On a survey drone a compass stands on a thin mast, and its heading must not shift after a knock. You design the piece that joins the mast's rod to its base.

The base is a 3 mm metal plate with a 4.2 mm hole on the mast's axis for a screw from below. A 2 mm dowel stands 5 mm out of the plate, 3.9 mm behind the axis. The rod is 5 mm in diameter, with a 2.05 mm cross hole 6 mm from its end, running fore and aft; it takes a dowel 8 mm long.

Worst load: 16 N forward, 142 mm above the plate. Numbers are small, 60 a year.

The part is round apart from its dowel holes, so I turn it from 6061 bar and drill those holes in a jig, which fixes their angle to each other.

It is 26 mm high. The rod is bonded 12 mm deep in a 5.1 mm bore, which leaves room for glue. A 2.05 mm cross hole at half that depth lines up with the rod's, so a dowel holds the heading even if the bond fails.

The bottom is 12 mm across, with an M4 thread 9 mm deep. The knock gives 16 x 142 = 2,270 N mm. Tipping about the rim of the base, that pulls the screw with about 400 N, little for an M4. A second hole, 5.5 mm deep and 3.9 mm off the axis, takes the base's dowel, so the foot cannot turn about its single screw.

From 12 mm up, the body tapers to 8 mm, leaving a wall of 1.45 mm round the rod at the top.

The part in CadQuery (millimetres):

```python
"""Mast foot."""

import cadquery as cq

BOND = 0.1
MAST_D = 5
MAST_FOOT_H = 26
MAST_SEAT = 12
MAST_BASE_T = 3
MAST_PIN_L = 8
MAST_PIN_HOLE = 2.05
MAST_PIN_Y = 3.9

MAST_FOOT_SKIN = [(5.7, 0), (6, 0.3), (6, 12), (4, 22), (4, MAST_FOOT_H - 0.3), (3.7, MAST_FOOT_H)]
MAST_FOOT_TAP, MAST_PIN_DEPTH = 9, MAST_PIN_L - MAST_BASE_T + 0.5

foot = (
    cq.Workplane("XZ")
    .polyline([(0, 0), *MAST_FOOT_SKIN, (0, MAST_FOOT_H)])
    .close()
    .revolve(360, (0, 0, 0), (0, 1, 0))
)
foot = (
    foot.copyWorkplane(cq.Workplane("XY", origin=(0, 0, MAST_FOOT_H)))
    .cboreHole(3.3, MAST_D + BOND, MAST_SEAT)
)
foot = foot.cut(cq.Workplane("XY").circle(4 / 2).extrude(MAST_FOOT_TAP))  # M4
foot = foot.cut(
    cq.Workplane("XY").center(0, MAST_PIN_Y).circle(MAST_PIN_HOLE / 2).extrude(MAST_PIN_DEPTH)
)
foot = foot.cut(
    cq.Workplane("XZ", origin=(0, 0, MAST_FOOT_H - MAST_SEAT / 2))
    .circle(MAST_PIN_HOLE / 2)
    .extrude(MAST_FOOT_H, both=True)
)

result = foot
```
